- Keeps dirt and grass off a spring post that carries the floating body of an outdoor mower.
- Datum: the post's seat on the chassis, z 0 on its axis.
- Base: a round cuff, 24 mm across, from z 3 to 8.
- Spring: close-wound from 2.5 mm wire, 13 mm across, from z 5 to 41.5.
- On top, a stud with a 13 mm shoulder stands 1 mm above the spring, and its 7.9 mm spigot goes down inside.
- The post bends up to 16.5° in any direction about z 23, many times a day, and must spring back freely.
- Sun, rain, frost.
- 60,000 a year.

It must follow every bend without steering the post, so it is a thin sleeve, 1.2 mm, in EPDM, which stands sun and frost.

The lower end has an inner diameter of 22.8 mm and stretches by 5% over the 24 mm cuff. That seats it, but does not hold it when the post bends; a cable tie does. The upper end turns inward as a 1.2 mm lip. It lies in the 1 mm space between spring and stud and is pinched there.

The spring's coils already touch, so it cannot shorten on the inner side of a bend and hinges there, some 5 mm off its axis. At 16.5° the boot's outer side must therefore lengthen by about (11 + 5) × 0.29 = 4.6 mm over some 33 mm of free length, or about 14%, which is easy for rubber. The wall stays clear of the spring at rest.

The stretch alone does not withstand that pull. At a friction of 0.5, its grip on the 5 mm long cuff holds a wall lengthened by only 0.5 × 5% × 5 / 12 = 1%. Even if the steps take up half of the 14%, the foot would be dragged up the cuff and let dirt in. So a 2.5 mm weatherproof cable tie goes round the foot at z 5.5. Pulled to 40 N, it holds 0.5 × 40 / 13 = 1.5 N per mm of girth, against a pull of at most some 4 MPa × 1.2 mm × 0.14 = 0.7 N/mm. Slackened to 20 N with age, it still holds 0.5 × 20 / 13 = 0.8 N/mm. It is tightened on the bench, before the post's base is screwed to the chassis, and its lock sits midway between the base's two screws, whose heads come within 16 mm of the axis.

It narrows in steps toward the top. The steps give it places to flex, and because no step is wider than the one below, the moulding draws straight off its core.

The model, in OpenSCAD:

```openscad
// Post boot.

$fn = 96;

BOND = 0.05;  // glue line
SPRING_Z = 5;
SPRING_LENGTH = 36.5;
SPRING_D = 13;
SPRING_WIRE = 2.5;

POST_PLATE = 3;
CUFF_R = 12;  // a 2.5 mm cable tie at z 5.5 holds the foot on the cuff
SPIGOT_R = SPRING_D / 2 - SPRING_WIRE - BOND;
SPRING_TOP = SPRING_Z + SPRING_LENGTH;

BEND_STEPS = 8;

function unit(v) = v / norm(v);
function reversed(list) = [for (k = [len(list) - 1:-1:0]) list[k]];

// The points of an arc at corner p, tangent to the lines towards a and b.
function bend(a, p, b, radius) =
    let (
        ua = unit(a - p),
        ub = unit(b - p),
        half = acos(ua * ub) / 2,
        inward = unit(ua + ub),
        centre = p + inward * radius / sin(half),
        middle = atan2(-inward.y, -inward.x),
        sweep = sign(cross(ua, ub)) * (90 - half)
    )
    [for (k = [0:BEND_STEPS])
        let (angle = middle + sweep * (1 - 2 * k / BEND_STEPS))
        centre + radius * [cos(angle), sin(angle)]];

// A closed outline of lines and tangent arcs; a corner is [x, y] or [x, y, radius].
function outline(corners) =
    let (n = len(corners), points = [for (c = corners) [c.x, c.y]])
    [for (k = [0:n - 1])
        each len(corners[k]) < 3
            ? [points[k]]
            : bend(points[(k + n - 1) % n], points[k], points[(k + 1) % n], corners[k][2])];

function boot_face(depth) =
    let (
        r = CUFF_R - 0.62 + depth,
        neck = SPRING_D / 2 + 0.3 + depth,
        lip = SPRING_TOP + depth
    )
    [
        [r, POST_PLATE],
        [r - 0.1, 16, 3],
        [r - 1.6, 19, 3],
        [r - 1.8, 28, 3],
        [r - 3.6, 31, 3],
        [neck, lip],
        [SPIGOT_R + 0.1, lip]
    ];

module boot() {
    rotate_extrude()
        polygon(outline(concat(boot_face(0), reversed(boot_face(1.2)))));
}

boot();
```
